Design the arm that carries a rear motor of a quadcopter, 3,000 a year, half of them for the left side and half for the right. Take the motor's axis as datum, x outward along the arm. The motor sits on top with four M3 screws on a 19 mm circle, at 45 degrees to the arm, and an 8 mm hole below its shaft is to stay open. The two outer screws also hold a soft foot under the arm, which fits round the arm's tip; the tip ends 22.5 mm outward. The root is clamped between two plates, whose edges lie 105 to 110 mm inward, by M3 screws at -123.0, 8.5 and -113.1, -6.9. The aircraft's centre line, where the opposite arm begins, crosses the arm's axis at -142.9, 24.5 degrees off square. The rotor lifts with 22 N. Three 2 mm leads run side by side along the top, and crashes are expected, so it should be cheap to replace.

The load is bending: 22 N on a lever of over 100 mm. I rout the arm from 6 mm phenolic laminate, which is cheap enough to treat as a spare.

The beam widens from 12 mm near the motor to 14 mm at the clamp, following the moment. The stress at its weakest section is 22 x 105 / (14 x 6² / 6) = 28 MPa, against about 100 MPa for the laminate. Stiffness is the weak side: at full thrust the tip rises about 5 mm. Carbon would cure that at a much higher price.

Inside the clamp the root spreads to about 27 mm, so that both screw holes have material round them, and it ends 0.1 mm short of the centre line. The motor end is 22 mm wide, which leaves about 2.5 mm outside the screw holes.

All holes go straight through and neither face has a recess. The same piece therefore serves left and right, turned over.

The part in build123d (millimetres):

```python
"""Rear arm."""

import math
from build123d import *

ARM_T = 6
M3_HOLE = 3.2
ROUTED_R, EDGE_R = 1.3, 0.8                   # inside and outside corners of the routed plates
MOTOR_X, MOTOR_Y = 130, 106.5
REAR_SWEEP = 24.5
MOTOR_PCD, MOTOR_RELIEF_D = 19, 8             # standard 19 mm M3 motor pattern
ARM_TIP = [(-17, 6), (-10.7, 11), (-4, 11), (-1.5, 9), (1.5, 9), (4, 11), (10, 10.6), (20.5, 6.3), (22.5, 3.5)]
ARM_TIP_SLOT = (15.5, 7, 3)                   # place, length, width
REAR_ROOT = [(29.5, 68.5), (21, 71), (8, 68), (0.1, 62), (0.1, 49), (5, 49), (8, 45), (22, 43.5), (36.3, 47.5), (37.5, 56.7)]
REAR_BOLT = (30, 53.3)
REAR_POST = (14.6, 63.2)


def along(half):
    """A whole outline from its half at +y."""
    return [*half, *[(x, -y) for x, y in reversed(half)]]


def profile(points, outside=0.0, inside=0.0, plane=Plane.XY):
    """A polygon on a plane, its outside and inside corners rounded."""
    corners = [Vector(p) for p in points]
    if sum(a.cross(b).Z for a, b in zip(corners, corners[1:] + corners[:1])) < 0:
        corners.reverse()
    bends = []                                            # where each corner's arc starts and ends, and its radius
    for a, b, c in zip(corners[-1:] + corners, corners, corners[1:] + corners[:1]):
        into, out = (b - a).normalized(), (c - b).normalized()
        turn = math.atan2(into.cross(out).Z, into.dot(out))
        radius = (outside if turn > 0 else inside) if abs(turn) > 0.05 else 0
        reach = radius * math.tan(abs(turn) / 2)
        bends.append((b - into * reach, b + out * reach, math.copysign(radius, -turn)))
    with BuildSketch(plane) as sketch:
        with BuildLine():
            for (start, end, radius), following in zip(bends, bends[1:] + bends[:1]):
                if radius:
                    RadiusArc(start, end, radius)
                Line(end, following[0])
        make_face()
    return sketch.sketch


def motor_place(sweep):
    """The left motor's axis on the floor, with x along its arm."""
    return Location((MOTOR_X, math.copysign(MOTOR_Y, sweep), 0), (0, 0, sweep))


def on_arm(sweep, points):
    """Points of the frame, as seen from the motor along its arm."""
    return [tuple((motor_place(sweep).inverse() * Pos(*p)).position)[:2] for p in points]


MOTOR_HOLES = [(MOTOR_PCD / 2 * math.cos(math.radians(a)), MOTOR_PCD / 2 * math.sin(math.radians(a))) for a in (45, -45, 135, -135)]
sweep = REAR_SWEEP
root = REAR_ROOT
screws = [REAR_POST, REAR_BOLT]

with BuildPart() as bar:
    extrude(profile(along(ARM_TIP) + on_arm(sweep, root[::-1]), EDGE_R, ROUTED_R), ARM_T)
    with BuildSketch():
        Circle(MOTOR_RELIEF_D / 2)
        with Locations(*MOTOR_HOLES, *on_arm(sweep, screws)):
            Circle(M3_HOLE / 2)
        with Locations((ARM_TIP_SLOT[0], 0)):
            SlotOverall(*ARM_TIP_SLOT[1:])
    extrude(amount=ARM_T, mode=Mode.SUBTRACT)

result = bar.part
```
